On the right side of a toy robot's head, a ring frames a coloured ear cap with a fin. It must hold the cap and stay on the head when a child tugs at it. Datum: the ear axis, measured outward from the head's centre.

- The head's flat lies 41 mm out and is 1.8 mm thick. It has two slots, directly above and below the axis, each 6.2 mm wide and from 19.6 to 22.6 mm radius. The head's front and back shells meet across the slots.
- The cap has a rim of 19 mm radius, 41.3 to 49.1 mm out. Its face, 17.45 mm in radius beyond that, must show.
- The cap's fin is 4 mm thick, starts 41.3 mm out, and leaves the ring upward and to the rear.
- Free height outward.
- Decorative, but handled; 100,000 a year.

The head's shells close across both slots, so they can do the fastening. Two legs, 6 mm wide, pass through the flat and hook outward behind it to 25 mm radius. Once the head is screwed shut the ring cannot be pulled off, and no screw or cement is needed.

The ring is 45 mm across and stands from 41.2 to 51 mm out. An inner lip leaves a window of 17.6 mm radius. The cap's face shows through it with 0.15 mm to spare, while its 19 mm rim stays trapped behind. The cap therefore needs no fixing of its own.

A notch in the skirt follows the fin's outline with about 0.2 mm of clearance, which is what the draft leaves of the program's 0.35 mm, and it also stops the cap from turning. Five flutes, 1.3 mm wide, mark the lower front edge.

White ABS matches the head. The tool parts on the face that meets the head: the ring's outside, flutes and the hooks' outward faces draw outward; the bore behind the lip, the fin's notch and the rest of the legs lie in the other half.

The model, in FreeCAD:

```python
"""Right ear pod."""

import math
import FreeCAD as App
import Part
from FreeCAD import Vector

WALL = 1.8
DRAFT = 1.0
PIN_DRAFT = 0.7
GAP = 0.1
FAR = 60  # beyond any shell's wall
HEAD_SIDE = 41
POD = [(19.2, 41.2), (22.5, 41.2), (22.4, 46.6), (21.2, 47), (21, 48.6), (18.8, 51), (17.6, 51), (17.6, 49.4), (19.1, 49.2)]
FIN, FIN_X, POD_LEG = [(4.6, 17.2), (4.6, 23.5), (17, 43), (26, 43), (32, 31), (40, 26.5), (33, 12), (16.4, 7.4), (12.5, 13)], (41.3, 45.3), (3, 20, 25, 37.3)
POD_FLUTES = range(215, 250, 8)


def tan(degrees):
    return math.tan(math.radians(degrees))


def polar(centre, radius, degrees):
    return (centre[0] + radius * math.cos(math.radians(degrees)), centre[1] + radius * math.sin(math.radians(degrees)))


def bearing(a, b):
    return math.degrees(math.atan2(b[1] - a[1], b[0] - a[0]))


def rect(u0, u1, v0, v1):
    return [(u0, v0), (u1, v0), (u1, v1), (u0, v1)]


def bar(a, b, wide):
    """A rectangle from a to b."""
    way = bearing(a, b)
    return [polar(p, wide / 2, way + turn) for p, turn in ((a, -90), (b, -90), (b, 90), (a, 90))]


def sketch(points, inset, height):
    """The corners of a (y, z) polygon at x = height, moved inward by inset."""
    if sum(a[0] * b[1] - a[1] * b[0] for a, b in zip(points, [*points[1:], points[0]])) < 0:
        points = points[::-1]
    spots, corners = [Vector(height, p[0], p[1]) for p in points], []
    for k, p in enumerate(spots):
        a = (p - spots[k - 1]).normalize()
        b = (spots[(k + 1) % len(spots)] - p).normalize()
        shift = inset / (1 + a.dot(b))
        corners.append(p + Vector(0, -(a.z + b.z) * shift, (a.y + b.y) * shift))
    return corners


def polygon_face(points):
    return Part.Face(Part.makePolygon([*points, points[0]]))


def prism(points, start, end, draft=DRAFT, inset=0.0):
    """An outline extruded along x from start to end, narrowing by draft."""
    low = sketch(points, inset, start)
    high = sketch(points, inset + abs(end - start) * tan(draft), end)
    faces = [polygon_face(low[::-1]), polygon_face(high)]
    for k in range(len(low)):
        faces.append(polygon_face([low[k - 1], low[k], high[k], high[k - 1]]))
    return Part.makeSolid(Part.makeShell(faces))


def turned(profile):
    """A profile (radius, height) revolved about the x axis."""
    face = polygon_face([Vector(height, radius, 0) for radius, height in profile])
    return face.revolve(Vector(0, 0, 0), Vector(1, 0, 0), 360)


def make_left_ear_pod():
    half, low, high, inside = POD_LEG
    edge, wall = POD[1][0], HEAD_SIDE - WALL - GAP
    # stands on the head's flat; the shells close on its two legs
    pod = turned([POD[0], (low, POD[0][1]), (low + 0.05, inside), (high, inside), (high, wall), (edge + 0.02, wall), *POD[2:]])
    pod = pod.cut([prism(rect(s * half, s * 30, -30, 30), inside - 1, POD[0][1], DRAFT) for s in (1, -1)]).removeSplitter()
    pod = pod.cut(prism(FIN, 30, FIN_X[1] + GAP, PIN_DRAFT, -0.35))
    pod = pod.cut([prism(bar(polar((0, 0), edge - 0.7, way), polar((0, 0), edge + 2, way), 1.3), POD[0][1] - 1, FAR, -DRAFT) for way in POD_FLUTES])
    return pod.removeSplitter()


part = make_left_ear_pod()

result = part.mirror(Vector(0, 0, 0), Vector(1, 0, 0))
Part.show(result)
```
